A drone's wing hangs on two longerons in the fuselage. This crosswise frame holds their rear ends and supports the cargo floor.

Datum: centreline and ground. Inside, the fuselage is 348 wide at z 345 and reaches down to z 141. The frame is bonded to its wall. A joining strip, 1 thick, lines each wall from z 333 to 357. The longerons arrive from ahead at x ±136 to ±140, with tabs 26 high, centred at z 386. A keel, 4 thick, brings a 20 mm tab centred at z 180. The floor passes through, 184 wide, with its underside at z 196. Leads run along both sides, out to x ±142, between z 280 and 340. The bay must stay open at the top for loading.

In a 3 g pull-up each longeron lifts with 360 N. The floor bears 100 N. Dry inside, -20 to 45 °C, 60 a year.

All the joints lie in one plane, so a flat 4 mm plywood sheet, cut by laser and varnished, does the work. It needs no tool.

The shape is a U, cut off at z 420 to leave the bay open. Its lower inside edge is at z 196, where the floor lies and is bonded. The sides swing out to x ±152 at z 340, which lets the leads pass. About 20 mm of wood stays beside them: 360 N on 20 × 4 mm is 4.5 MPa, and its 24 mm offset adds up to 32. Together that is 37, if the skin takes no share. Thin birch plywood bears about 45 along its face grain but only about 30 across it, so the sheet must be birch, with its face grain upright.

Slots with 0.1 mm of glue all round take the tabs. A longeron's tab bonds on two faces of 26 × 4, so its load gives 360 / 208 = 1.7 MPa.

The outline follows the fuselage's inside, with a flat on each side that clears the joining strip by 0.5. Inside corners have 8 mm radii. Two slots of 52 × 20 lie below the floor.

CAD program (build123d, mm):

```python
"""Spar frame, lying flat: x runs across from the centreline, y is the height above the ground (the brief's z), and z runs forward from the rear face."""

import functools
import math
from bisect import bisect
from build123d import *

BOND = 0.1  # glue line
SEAM = 0.5  # gap to the joining strip
PLY = 4  # frames and floors
TAB = 26  # height of the longerons' tabs
HULL = [
    (-773, 0, 340, 340),
    (-761, 22, 323, 356),
    (-735, 44, 303, 375),
    (-680, 79, 270, 405),
    (-590, 121, 226, 447),
    (-460, 159, 183, 491),
    (-300, 182, 153, 520),
    (-120, 188, 137, 533),
    (60, 182, 136, 527),
    (240, 163, 150, 501),
    (420, 132, 181, 458),
    (600, 98, 217, 411),
    (800, 68, 249, 374),
    (1070, 42, 270, 354),
]
NOSE_Y, NOSE_Z = HULL[0][0], HULL[0][2]
PARTING = 345  # the two shells meet along the widest line
FULLNESS = {1: 2.5, -1: 3}  # of the sections above and below it
DRAFT = 3
SHELL = 1.6
INSIDE = SHELL + BOND
SHELL_FRONT = -660
SHELL_REAR = 700
STRIP_W = 24
STRIP_T = 1
THRUST_Z = 312  # the pusher's axis
SPAR_FRAME = 128
CARGO_FLOOR = 196
LONGERON_X = 136
LONGERON_TAB = 386
KEEL_DEPTH, KEEL_TAB = 32, 20  # under the cargo floor


@functools.cache
def batten(stations, values):
    """The slopes of a thin lath that is bent through the given points."""
    steps = [b - a for a, b in zip(stations, stations[1:])]
    rates = [(b - a) / h for a, b, h in zip(values, values[1:], steps)]
    slopes = [*rates, rates[-1]]
    for _ in range(40):
        for i in range(1, len(steps)):
            slopes[i] = (steps[i] * (3 * rates[i - 1] - slopes[i - 1]) + steps[i - 1] * (3 * rates[i] - slopes[i + 1])) / (2 * (steps[i - 1] + steps[i]))
    return slopes


def faired(stations, values, at):
    """The value at a station, on a smooth curve through the given ones."""
    slopes, i = batten(stations, values), min(max(bisect(stations, at) - 1, 0), len(stations) - 2)
    h = stations[i + 1] - stations[i]
    t = (at - stations[i]) / h
    return (1 - t) ** 2 * ((1 + 2 * t) * values[i] + t * h * slopes[i]) + t * t * ((3 - 2 * t) * values[i + 1] + (t - 1) * h * slopes[i + 1])


@functools.cache
def hull_row(y):
    """Half width, keel, crown and widest line at a station."""
    stations, *columns = zip(*[(math.sqrt(row[0] - NOSE_Y), *row[1:]) for row in HULL])
    sizes = [faired(stations, column, math.sqrt(y - NOSE_Y)) for column in columns]
    nose, tail = max((SHELL_FRONT - 40 - y) / (SHELL_FRONT - 40 - NOSE_Y), 0), max((y - SHELL_REAR - 40) / (HULL[-1][0] - SHELL_REAR - 40), 0)
    return (*sizes, PARTING + (NOSE_Z - PARTING) * nose**2 + (THRUST_Z - PARTING) * tail**2 * (3 - 2 * tail))


def hull_point(y, angle, side):
    """A point of the outer skin; the angle runs from the left side over the crown (side 1) or the keel (side -1)."""
    half, keel, crown, mid = hull_row(y)
    c, s, n = math.cos(math.radians(angle)), math.sin(math.radians(angle)), FULLNESS[side]
    r = (abs(c) ** n + abs(s) ** n) ** (-1 / n)
    rise = (crown - mid if side > 0 else mid - keel) * r * s
    return Vector((half - rise * math.tan(math.radians(DRAFT))) * r * c, y, mid + side * rise)


def hull_side(y, z):
    """Half width above the widest line."""
    half, _, crown, mid = hull_row(y)
    return (half - (z - mid) * math.tan(math.radians(DRAFT))) * (1 - ((z - mid) / (crown - mid)) ** FULLNESS[1]) ** (1 / FULLNESS[1])


def hull_normal(y, angle, side):
    along, across = hull_point(y + 0.2, angle, side) - hull_point(y - 0.2, angle, side), hull_point(y, angle + 0.2, side) - hull_point(y, angle - 0.2, side)
    return along.cross(across).normalized() * side


def hull_curve(y, side, inset=0):
    """Half of the outline at a station, set in square to the skin."""
    points = []
    for k in range(17):
        angle, source, half = 180 * k / 16, y, side if 0 < k < 16 else 1
        for _ in range(3 if inset else 0):
            source = y + inset * hull_normal(source, angle, half).Y
        point = hull_point(source, angle, half) - (hull_normal(source, angle, half) * inset if inset else Vector())
        points.append(Vector(point.X, y, point.Z if 0 < k < 16 else hull_row(y)[3]))
    return Edge.make_spline(points, parameters=list(range(17)))


def hull_outline(y, inset=0):
    return Wire([hull_curve(y, 1, inset), hull_curve(y, -1, inset)])


def frame_place(y):
    return Plane((0, y + PLY, 0), x_dir=(1, 0, 0), z_dir=(0, -1, 0)).location


def frame_face(y, inset=INSIDE):
    """The fuselage's room at the narrower face of a frame, with a flat on each side that passes the joining strip."""
    at, top = y if y < 0 else y + PLY, PARTING + STRIP_W / 2 + SEAM
    flat = hull_side(at, top) - INSIDE - STRIP_T - SEAM
    with BuildSketch() as face:
        add(frame_place(at - PLY).inverse() * Face(hull_outline(at, inset)))
        with Locations((flat + 10, top), (-flat - 10, top)):
            Rectangle(20, top, align=(Align.CENTER, Align.MAX), mode=Mode.SUBTRACT)
    return face.sketch


def keel_slot():
    with BuildSketch() as slot:
        with Locations((0, CARGO_FLOOR - KEEL_DEPTH / 2)):
            Rectangle(PLY + 2 * BOND, KEEL_TAB + 2 * BOND)
    return slot.sketch


def longeron_slots():
    with BuildSketch() as slots:
        with Locations(*[(side * (LONGERON_X + PLY / 2), LONGERON_TAB) for side in (1, -1)]):
            Rectangle(PLY + 2 * BOND, TAB + 2 * BOND)
    return slots.sketch


with BuildPart() as frame:
    with BuildSketch():
        add(frame_face(SPAR_FRAME))
        with Locations((0, 420)):
            Rectangle(400, 200, align=(Align.CENTER, Align.MIN), mode=Mode.SUBTRACT)
        with BuildLine():
            FilletPolyline((-128, 430), (-128, 360), (-152, 340), (-140, 235), (-108, CARGO_FLOOR), (108, CARGO_FLOOR), (140, 235), (152, 340), (128, 360), (128, 430), radius=8)
            Line((128, 430), (-128, 430))
        make_face(mode=Mode.SUBTRACT)
        with Locations((-40, 172), (40, 172)):
            SlotOverall(52, 20, mode=Mode.SUBTRACT)
        add(keel_slot(), mode=Mode.SUBTRACT)
        add(longeron_slots(), mode=Mode.SUBTRACT)
    extrude(amount=PLY)

result = frame.part
```
